Design the flexible link between a fixed contact plate and the end of a busbar that grows by 4 mm as it warms. Two links, one on each face of the bar, share 400 A, and 16 kA for 1 s in a fault.

Along the run, from the joint bolt: the contact plate, 3 mm thick, ends at 40, and the link is butt-welded to it. From 47.6 to 51 both links pass a slot 13.4 wide, with their inner faces 7 apart. The bar, 30 high and 7 thick, starts at 84. Four M5 bolts clamp the lap at 91.5 and 117, 7 above and below mid-height; it may run to 127.

All ten links in a joint face the same way, at centres alternately 10 and 16 mm apart. Each may stray up to 8 mm to one side between slot and bar. Yearly need: 100,000.

A solid 3 mm copper strip would carry the current but push back hard on the joint. Fifteen leaves of 0.2 mm have the same section and, while free to slide on each other, 1/225 of the bending stiffness. The section is 30 x 3, so a pair runs at 400 / 180 = 2.2 A/mm².

The leaves are stacked, formed and press-welded solid at both ends, for the butt weld and for the bolts. The pack is tinned, with the weld end masked.

It has to pass the slot practically straight, so the bow's outer bends lie at 52 and 82, the last just before the bar. Between 62 and 72 it lies 5 mm aside, with inside bend radii of 6 mm. As the bar grows, the bow closes up lengthwise and rises. Since all packs bow the same way, their spacing is kept.

The lap runs to 125, with four 5.3 mm holes for the M5 bolts.

The model, in build123d:

```python
"""Expansion pack."""

import math
from build123d import *

M5_CLEAR = 5.3
BAR_H = 30
LAP_BOLTS = [(y, z) for y in (91.5, 117) for z in (-7, 7)]
PACK_END = 125
PACK_BOW = 5
PACK_BOW_Y = (52, 62, 72, 82)
CONTACT_T = 3
CONTACT_WELD = 40


def folded(plane, points, t, r):
    """The section of a sheet t thick along a middle line, with inside radius r at each bend that has no third number."""
    line = [Vector(*p[:2]) for p in points]
    radii = [(*p, r)[2] for p in points[1:-1]]
    ways = [(b - a).normalized() for a, b in zip(line, line[1:])]
    left = [Vector(-w.Y, w.X) for w in ways]
    with BuildSketch(plane) as section:
        with BuildLine():
            for side in (t / 2, -t / 2):
                at = line[0] + left[0] * side
                for k, corner in enumerate(line[1:-1]):
                    turn = math.atan2(ways[k].cross(ways[k + 1]).Z, ways[k].dot(ways[k + 1]))
                    setback = (radii[k] + t / 2) * math.tan(abs(turn) / 2)
                    start = corner - ways[k] * setback + left[k] * side
                    Line(at, start)
                    at = corner + ways[k + 1] * setback + left[k + 1] * side
                    TangentArc(start, at, tangent=ways[k])
                Line(at, line[-1] + left[-1] * side)
            for end in (0, -1):
                Line(line[end] + left[end] * t / 2, line[end] - left[end] * t / 2)
        make_face()
    face = section.sketch.face()
    return face if face.normal_at().dot(plane.z_dir) > 0 else -face


# Copper leaves, press-welded at both ends; the bow takes up the growth of the bar. Drawn as one solid
a, b, c, d = PACK_BOW_Y
line = [(CONTACT_WELD, 0), (a, 0), (b, -PACK_BOW), (c, -PACK_BOW), (d, 0), (PACK_END, 0)]
with BuildPart() as pack:
    extrude(folded(Plane.XZ, line, CONTACT_T, 2 * CONTACT_T), BAR_H / 2, both=True)
    with Locations(*LAP_BOLTS):
        Hole(M5_CLEAR / 2)

result = pack.part
```
